- Free-edge upright of a bowed cupboard door; 200 a year, visible, red-brown.
- Datum: foot z 0, inner edge x 0 (outward positive), face y 0 (backward positive). Height 349; a post stands at x 45.5.
- Face: radius 730, tangent at x 0.
- Door rails, 18 thick, meet the inner edge at z 0–42 and 307–349.
- Panel: y 4–10, entering 4.5, z 37.5–311.5.
- Strike plate on top: 26 × 14 × 2.5, centred on x 25, y 4–18, standing 0.5 proud; its screws are 20 long, at x 16 and 34, y 9.
- Knob, at z 150–250: peg 12.8 × 12, drawn in from behind by an M4 × 16 screw over a 1 mm washer.
- Pull: 60 N.

Over this width the curve falls only 1.3 mm, so the stile is cut from solid cherry rather than bent. It is 44 wide and 18 thick, and leaves a narrow gap to the post.

The rails join with two 6 mm dowels at each end, 10 and 26 from the end, in holes 13 deep. The panel's groove is 6.2 wide and 5 deep, and runs 3.5 past the panel so that its square corners clear the 3 mm end radii.

The strike's recess is 2 deep and open to the rear. At 29 long, its rounded corners lie outside the 26 mm plate. Pilot holes of 2.1 take its screws.

The knob sits midway across the stile, at z 204. Its socket is 13 wide and 12 deep and leaves a 6 mm floor, drilled 4.5. After floor and washer, 9 mm of screw remains in the peg.

The model, in OpenSCAD:

```openscad
// Catch stile.

$fn = 96;

WIDTH = 400;
POST = 48;
HALF = WIDTH / 2 - POST;  // half of the opening
BOW = 16;
BOW_R = (HALF^2 + BOW^2) / (2 * BOW);
CASE_Z = 242;  // underside of the case
FIT = 0.1;  // glue line at each cheek
SLACK = 0.5;  // room at the floor of a joint or at a sawn end
LEAD = 1;  // room in a pilot hole past the screw's tip
PLY = 6;  // thin panels
GROOVE = 5;  // the depth of their grooves
MIDDLE_Z = 642;
BOTTOM_H = 47;
MORTISE_R = 3;
SILL_Z = CASE_Z + BOTTOM_H;
DOWEL_D = 6;  // standard beech dowel
DOWEL_L = 25;
DOWEL_HOLE = DOWEL_L / 2 + SLACK;
KNOB_HOLE_D = 13;
KNOB_MOUTH_D = 14.5;
KNOB_SCREW_D = 4.5;  // each hole is the socket of a knob's peg; its floor is drilled for an M4 screw
PEG_L = 12;
ROOT_R = 1.5;
DOOR_GAP = 2;
DOOR_H = MIDDLE_Z - SILL_Z - 2 * DOOR_GAP;
DOOR_T = 18;
FACING_T = 4;
STILE_W = 44;
DOOR_RAIL_H = 42;
DOOR_DOWELS = [10, 26];  // from the ends of the door
DOOR_KNOB_X = 22;  // on the stile
DOOR_KNOB_Z = 204;
LONG_SCREW_L = 20;
PILOT_D = 2.1;
CATCH_X = 25;  // on the stile
CATCH_Y = 10;
STRIKE_L = 26;
STRIKE_W = 14;
STRIKE_T = 2.5;
STRIKE_SUNK = 2;
STRIKE_XS = [-9, 9];
DRAW = 1;  // the dimple lies ahead of the ball, which so draws the door against its stop

EPS = 0.01;  // overlap of a cutter with the face that it opens
BOW_STEPS = 32;

// The two walls of the groove for a board.
function housing(start, thickness) = [start - FIT, start + thickness + FIT];

// A rectangle between two values on each axis, with round corners.
module rounded_rect(xs, ys, r) {
    offset(r = r) offset(delta = -r)
        translate([xs[0], ys[0]])
            square([xs[1] - xs[0], ys[1] - ys[0]]);
}

STILE_DOWELS = [for (end = DOOR_DOWELS) for (z = [end, DOOR_H - end]) [DOOR_T / 2, z]];
STILE_GROOVE_YS = housing(FACING_T, PLY);
STILE_GROOVE_ZS = [DOOR_RAIL_H - GROOVE - PLY / 2, DOOR_H - DOOR_RAIL_H + GROOVE + PLY / 2];

// The bowed face, from the outer edge to the inner one.
BOW_FACE = [
    for (i = [0 : BOW_STEPS])
        let (x = -STILE_W * (1 - i / BOW_STEPS))
            [x, BOW_R - sqrt(BOW_R^2 - x^2)]
];

// Origin: at the foot, where the face meets the inner edge. The stile lies toward -x, so the brief's x changes sign here.
module stile() {
    difference() {
        linear_extrude(DOOR_H)
            polygon(concat(BOW_FACE, [[0, DOOR_T], [-STILE_W, DOOR_T]]));

        translate([-GROOVE, 0, 0])
            rotate([90, 0, 90])
                linear_extrude(GROOVE + EPS)
                    rounded_rect(STILE_GROOVE_YS, STILE_GROOVE_ZS, MORTISE_R);

        for (p = STILE_DOWELS)
            translate([-DOWEL_HOLE, p[0], p[1]])
                rotate([0, 90, 0])
                    cylinder(h = DOWEL_HOLE + EPS, d = DOWEL_D);
    }
}

module knob_hole() {
    cylinder(h = PEG_L, d = KNOB_HOLE_D);
    cylinder(h = KNOB_MOUTH_D / 2, r1 = KNOB_MOUTH_D / 2, r2 = 0);
    cylinder(h = DOOR_T + EPS, d = KNOB_SCREW_D);
}

STRIKE_SEAT_XS = [for (s = [-1, 1]) s * (STRIKE_L / 2 + ROOT_R) - CATCH_X];
STRIKE_SEAT_ZS = [DOOR_H - STRIKE_SUNK, DOOR_H + POST];
STRIKE_HOLES = [for (x = STRIKE_XS) [x - CATCH_X, CATCH_Y - DRAW]];
STRIKE_HOLE_L = LONG_SCREW_L + LEAD - STRIKE_T;

difference() {
    stile();

    translate([-DOOR_KNOB_X, 0, DOOR_KNOB_Z])
        rotate([-90, 0, 0])
            knob_hole();

    translate([0, DOOR_T + EPS, 0])
        rotate([90, 0, 0])
            linear_extrude(STRIKE_W + FIT + EPS)
                rounded_rect(STRIKE_SEAT_XS, STRIKE_SEAT_ZS, ROOT_R);

    for (p = STRIKE_HOLES)
        translate([p[0], p[1], DOOR_H - STRIKE_SUNK - STRIKE_HOLE_L])
            cylinder(h = STRIKE_HOLE_L + EPS, d = PILOT_D);
}
```
